This piece links a lid's hinge pin to the pot. All positions are measured from the 12 mm pin's centre. The pin must be free to move 0.8 mm up and down from there, because the lid sinks into its gasket under vacuum, but must have little play fore and aft. A 12 mm stop bar crosses 55 mm straight below. Two M10 bolts with 20 mm washers, 100 and 160 mm below, clamp the piece to a flat steel rib. Its height has to be set at assembly by 3 mm either way, with the lid lying on its gasket. Loads: 1.5 kN up or down at the pin, and about 180 N m of bending at the upper bolt when the lid lands against its open stop. Workshop air. Two per chamber, 600 a year.

Everything this piece does lies in one plane, so it is a laser-cut flat: 8 mm S355, 40 mm wide and 200 mm long, with round ends. The pin's hole is an upright slot, 12.4 mm wide and 13.6 mm high. That gives the 0.8 mm each way for the gasket, with only 0.4 mm of play fore and aft. The stop bar gets a plain 12.4 mm hole. Each bolt passes through a slot 11 mm wide and 17 mm long, which allows the 3 mm of setting either way; friction under the washers then holds the height. The weakest section is at the upper bolt slot, where 180 N m on a section modulus of 2,090 mm³ gives 86 MPa. The plate is powder coated, with the working surfaces masked.

The model, in CadQuery:

```python
"""Hinge cheek."""

import cadquery as cq

PLATE = 8
CROWN_SQUEEZE = 0.8
PIN_D = 12
PIN_HOLE = 12.4
FLOAT = 2 * CROWN_SQUEEZE  # vented, the gas struts that lift the lid hold the pin at the top of its slots; the vacuum can draw it down
CHEEK_R = 20
BOLTS_AT = [(0, -100), (0, -160)]
BOLT_SLOT = 11
ADJUST = 6  # the cheeks are slid down on the pin and bolted while the lid lies flat on its gasket
STOP_AT = (0, -55)

cheek = (
    cq.Workplane("XY")
    .pushPoints([(0, BOLTS_AT[1][1] / 2)])
    .slot2D(abs(BOLTS_AT[1][1]) + 2 * CHEEK_R, 2 * CHEEK_R, 90)
    .pushPoints([(0, 0)])
    .slot2D(PIN_D + FLOAT, PIN_HOLE, 90)
    .pushPoints(BOLTS_AT)
    .slot2D(ADJUST + BOLT_SLOT, BOLT_SLOT, 90)
    .pushPoints([STOP_AT])
    .circle(PIN_HOLE / 2)
    .extrude(PLATE)
)

result = cheek
```
